A lift-out rack stores 40 microplates above a robot that takes the lowest. This wall guides their right-hand ends and carries one of two grippers. Origin: plate centre, rack's foot; y rearward.
- Plates: 127.76 x 85.48 mm. They also rise in from below, through an opening of 129 x 86.8 mm.
- The foot drops 38 mm into a pocket of 131.4 x 89.2 mm.
- Gripper: 42 mm wide, outside the wall but passing in below z 26; M2.5 screws at y ±15, z 31.5. It carries 20 N. A clamp draws it 5 mm outward at z 12, and it must spring back.
- Frames outside, at z 92 and 643, take M2.5 screws at y ±33 and, on the back, x 55.
- Lock stud: 5 mm, on the back at x 56, z 6.
- A door closes the front corner from z 55 up.
- Wiped with 70% ethanol. 360 a year.

The wall has to be guide and spring at once, so it is 1.2 mm stainless 304, laser-cut, bent and polished. Its inner faces leave a plate 0.3 to 0.4 mm a side.

The gripper hangs on a tab cut free by 2 mm slits up to z 150. A slot divides the tab into two legs of 9 x 1.2 mm, so drawing it out 5 mm takes only about 3.5 N. At the top of the legs that gives 3.5 x 114 / 4.3 = 93 MPa, under half of yield.

The front flange ends at z 49, above the pocket and below the door, with a relief slit where the bend stops. Screw holes are countersunk from inside so that plates slide past flush heads. A bevel 0.8 mm wide inside the foot leads rising plates over the 0.3 mm step from the opening below. A 50 mm window, open at the top, narrows downward.

CAD program (FreeCAD, mm):

```python
"""Right side."""

import math
import FreeCAD as App
import Part
from FreeCAD import Vector

BEND_R = 2
NEST_X, NEST_Y = 64.2, 43.1  # half of the ANSI/SLAS nest, 128.4 x 86.2
MOUTH_X = 54
LOCK_X = 56
STUD_D = 5
STUD_Z = 6
RACK_H = 680
SHEET = 1.2
BAND_Z = (92, 643)
FLANGE_X = 47
TOE_H = 49
WINDOW_Y, WINDOW_Z, WINDOW_FULL = 25, 166, 330
TAB_Y, TAB_END, TAB_ROOT, TAB_SLOT = 21, 26, 150, (38, 138)
POST_Y = 33
FLANGE_SCREW_X = 55
GRIPPER_SCREW_Y = 15
GRIPPER_SCREW_Z = 31.5
FLARE, FLARE_ANGLE = 0.8, 20  # the bevel inside the rack's foot
WALL_X = NEST_X + SHEET
SUNK_HEAD = 4.7  # M2.5, undercut so that it lies flush in thin sheet
RIGHT = Vector(1, 0, 0)
FORE = Vector(0, -1, 0)
AFT = Vector(0, 1, 0)
XY = App.Placement()
YZ = App.Placement(Vector(), App.Rotation(Vector(1, 1, 1), 120))
XZ = App.Placement(Vector(), App.Rotation(Vector(1, 0, 0), 90))  # XZ faces the front


def polygon(corners):
    """An outline; a third number rounds that corner."""
    points = [Vector(c[0], c[1], 0) for c in corners]
    stops = []
    for i, corner in enumerate(corners):
        p = points[i]
        if len(corner) > 2:
            r = corner[2]
            a = (points[i - 1] - p).normalize()
            b = (points[(i + 1) % len(points)] - p).normalize()
            half = a.getAngle(b) / 2
            reach = r / math.tan(half)
            middle = p + (a + b).normalize() * (r / math.sin(half) - r)
            stops.append([p + a * reach, middle, p + b * reach])
        else:
            stops.append([p])
    edges = []
    for last, stop in zip(stops[-1:] + stops[:-1], stops):
        edges.append(Part.makeLine(last[-1], stop[0]))
        if len(stop) > 1:
            edges.append(Part.Arc(*stop).toShape())
    return Part.Wire(edges)


def pad(outline, low, high, plane=XY):
    """Extrudes an outline from low to high over the plane."""
    face = Part.Face(outline).translated(Vector(0, 0, low))
    return face.extrude(Vector(0, 0, high - low)).transformed(plane.toMatrix())


def countersink(place, way, head, hole, depth):
    """A hole and its sunk head, from place along way."""
    return [
        Part.makeCylinder(hole / 2, depth, place, way),
        Part.makeCone(head / 2, hole / 2, (head - hole) / 2, place, way),
    ]


SIDE_SEATS = [(NEST_X, POST_Y, RIGHT), (NEST_X, -POST_Y, RIGHT), (FLANGE_SCREW_X, NEST_Y, AFT)]
GRIPPER_SEATS = [Vector(NEST_X, s * GRIPPER_SCREW_Y, GRIPPER_SCREW_Z) for s in (1, -1)]

y, r, rise = NEST_Y + SHEET, BEND_R + SHEET, FLARE / math.tan(math.radians(FLARE_ANGLE))

# window: two large arcs run down to a rounded tip
tip_r = 3
arc_r = (WINDOW_Y**2 + (WINDOW_FULL - WINDOW_Z + 8)**2) / (2 * WINDOW_Y)
arc_y = WINDOW_Y - arc_r
drop = math.sqrt((arc_r - tip_r)**2 - arc_y**2)
angle = math.atan2(drop, -arc_y)
end_y, end_z = arc_y + arc_r * math.cos(angle), WINDOW_FULL - arc_r * math.sin(angle)
mid_y, mid_z = arc_y + arc_r * math.cos(angle / 2), WINDOW_FULL - arc_r * math.sin(angle / 2)
window = Part.Wire([
    Part.makePolygon([
        Vector(WINDOW_Y, WINDOW_FULL, 0),
        Vector(WINDOW_Y, RACK_H - 4, 0),
        Vector(WINDOW_Y + 4, RACK_H, 0),
        Vector(-WINDOW_Y - 4, RACK_H, 0),
        Vector(-WINDOW_Y, RACK_H - 4, 0),
        Vector(-WINDOW_Y, WINDOW_FULL, 0),
    ]),
    Part.Arc(Vector(-WINDOW_Y, WINDOW_FULL, 0), Vector(-mid_y, mid_z, 0), Vector(-end_y, end_z, 0)).toShape(),
    Part.Arc(Vector(-end_y, end_z, 0), Vector(0, WINDOW_FULL - drop - tip_r, 0), Vector(end_y, end_z, 0)).toShape(),
    Part.Arc(Vector(end_y, end_z, 0), Vector(mid_y, mid_z, 0), Vector(WINDOW_Y, WINDOW_FULL, 0)).toShape(),
])

# gap around the tab
tab = polygon([
    (TAB_Y + 2, 0), (TAB_Y + 2, TAB_ROOT, 0.9), (TAB_Y, TAB_ROOT, 0.9), (TAB_Y, TAB_END + 0.2),
    (-TAB_Y, TAB_END + 0.2), (-TAB_Y, TAB_ROOT, 0.9), (-TAB_Y - 2, TAB_ROOT, 0.9), (-TAB_Y - 2, 0),
])

# slot in the tab
slot_r = 12
low, high = TAB_SLOT[0] + slot_r, TAB_SLOT[1] - slot_r
slot = Part.Wire([
    Part.makeLine(Vector(slot_r, low, 0), Vector(slot_r, high, 0)),
    Part.Arc(Vector(slot_r, high, 0), Vector(0, TAB_SLOT[1], 0), Vector(-slot_r, high, 0)).toShape(),
    Part.makeLine(Vector(-slot_r, high, 0), Vector(-slot_r, low, 0)),
    Part.Arc(Vector(-slot_r, low, 0), Vector(0, TAB_SLOT[0], 0), Vector(slot_r, low, 0)).toShape(),
])

side = pad(polygon([
    (FLANGE_X, NEST_Y), (NEST_X, NEST_Y, BEND_R), (NEST_X, -NEST_Y, BEND_R), (MOUTH_X, -NEST_Y),
    (MOUTH_X, -y), (WALL_X, -y, r), (WALL_X, y, r), (FLANGE_X, y),
]), 0, RACK_H)

cuts = [Part.makeBox(WALL_X, 5, RACK_H, Vector(FLANGE_X, BEND_R - NEST_Y - 5, TOE_H))]
relief_y = BEND_R + 1 - NEST_Y
cuts.append(pad(polygon([
    (-y - 5, TOE_H), (relief_y, TOE_H, 0.9), (relief_y, TOE_H + 2, 0.9), (-y - 5, TOE_H + 2),
]), NEST_X - BEND_R, WALL_X, YZ))  # bend relief
for outline in (window, tab, slot):
    cuts.append(pad(outline, NEST_X, WALL_X, YZ))
cuts.append(pad(polygon([(FLANGE_X, RACK_H - 4), (FLANGE_X + 4, RACK_H), (FLANGE_X, RACK_H)]), -y, -NEST_Y, XZ))

for z in BAND_Z:
    for seat_x, seat_y, way in SIDE_SEATS:
        cuts += countersink(Vector(seat_x, seat_y, z), way, SUNK_HEAD, 3.1, SHEET)
for place in GRIPPER_SEATS:
    cuts += countersink(place, RIGHT, SUNK_HEAD, 3.1, SHEET)
cuts.append(Part.makeCylinder(STUD_D / 2, SHEET, Vector(LOCK_X, y, STUD_Z), FORE))

# leads a rising plate in
cuts.append(pad(polygon([(NEST_X, 0), (NEST_X + FLARE, 0), (NEST_X, rise)]), BEND_R - NEST_Y, NEST_Y - BEND_R, XZ))
for s in (1, -1):
    cuts.append(pad(polygon([(s * NEST_Y, 0), (s * (NEST_Y + FLARE), 0), (s * NEST_Y, rise)]), FLANGE_X, NEST_X - BEND_R, YZ))

for cut in cuts:
    side = side.cut(cut)

result = side.removeSplitter()
Part.show(result)
```
